This housing holds a mixer spindle in a steel plate. Two go into each machine, so 4,000 a year. Measure from its outer end. Two 6206 bearings (62 mm outside, 16 wide, with C4 play since their inner rings are tight on the shaft too) sit at 9 to 25 and 55 to 71 mm; a 30 mm spacer sets their inner rings apart. A 62 × 8 mm shaft seal closes each end, at 0 to 8 and 72 to 80. The plate has a 78.3 mm hole, its face lies 20 mm from the outer end, and four M8 screws on a 100 mm circle come through it from the far side. The dough loads the outer bearing with 3.9 kN and the inner one with 3.3 kN, and that load turns with the shaft at 244 rpm. Flour dust and damp cloths outside, grease inside.

A load that turns with the shaft makes a loose outer ring creep, so both bearing seats are bored to 62 N7, 61.976 mm in the middle, for a press fit. The seals keep a plain 62 mm bore.

Between the seats the bore narrows to 56 mm and forms two shoulders. The outer bearing is pressed home on its shoulder at 25 mm. The other shoulder stops at 54.7, 0.3 mm short of the second ring, so the spacer alone sets the distance and neither bearing is preloaded.

The body is 78 mm across, which fits the plate's hole and leaves 8 mm of wall. The flange is 122 mm across and 12 mm thick, enough for one and a half diameters of M8 thread.

It is grey iron, sand cast with a cored bore, then turned and bored from both ends, tapped, and painted outside with the bores and threads masked: a coat of paint is thicker than the 0.024 mm of press. Casting gives the flange without cutting a 122 mm bar down to 78.

The part in CadQuery (millimetres):

```python
"""Spindle housing."""

import cadquery as cq

SPINDLE_BORE = 62
SPINDLE_BEARING_W = 16
HOUSING_PRESS = 0.024  # the middle of 62 N7: the dough's drag turns with the hook, and would make a loose outer ring creep
SEAL_W = 8
HOUSING_D, HOUSING_L, HOUSING_FLANGE_D, HOUSING_FLANGE_T, HOUSING_PROUD, HOUSING_PCD = 78, 80, 122, 12, 20, 100
BEARING_Z = (SEAL_W + 1, HOUSING_L - SEAL_W - 1 - SPINDLE_BEARING_W)
SLEEVE_Z = BEARING_Z[1] + SPINDLE_BEARING_W

SHOULDERS = (BEARING_Z[0] + SPINDLE_BEARING_W, BEARING_Z[1] - 0.3)  # the first ring is pressed home; the spacer stops the second short, so neither is preloaded
HOUSING_SEAT_R = (SPINDLE_BORE - HOUSING_PRESS) / 2
HOUSING = [
    (SPINDLE_BORE / 2, 1), (SPINDLE_BORE / 2 + 1, 0),
    (HOUSING_D / 2 - 1, 0), (HOUSING_D / 2, 1),
    (HOUSING_D / 2, HOUSING_PROUD - HOUSING_FLANGE_T),
    (HOUSING_FLANGE_D / 2 - 1, HOUSING_PROUD - HOUSING_FLANGE_T),
    (HOUSING_FLANGE_D / 2, HOUSING_PROUD - HOUSING_FLANGE_T + 1),
    (HOUSING_FLANGE_D / 2, HOUSING_PROUD - 0.5), (HOUSING_FLANGE_D / 2 - 0.5, HOUSING_PROUD),
    (HOUSING_D / 2, HOUSING_PROUD),
    (HOUSING_D / 2, HOUSING_L - 1), (HOUSING_D / 2 - 1, HOUSING_L),
    (SPINDLE_BORE / 2 + 1, HOUSING_L), (SPINDLE_BORE / 2, HOUSING_L - 1),
    (SPINDLE_BORE / 2, HOUSING_L - SEAL_W), (HOUSING_SEAT_R, SLEEVE_Z),
    (HOUSING_SEAT_R, SHOULDERS[1]), (SPINDLE_BORE / 2 - 3, SHOULDERS[1]),
    (SPINDLE_BORE / 2 - 3, SHOULDERS[0]), (HOUSING_SEAT_R, SHOULDERS[0]),
    (HOUSING_SEAT_R, BEARING_Z[0]), (SPINDLE_BORE / 2, SEAL_W),
]

holes = (
    cq.Workplane("XY", origin=(0, 0, HOUSING_PROUD))
    .polarArray(HOUSING_PCD / 2, 45, 360, 4)
    .circle(8 / 2)
    .extrude(15, both=True)
)

result = (
    cq.Workplane("XZ")
    .polyline(HOUSING)
    .close()
    .revolve(360, (0, 0, 0), (0, 1, 0))
    .cut(holes)
)
```
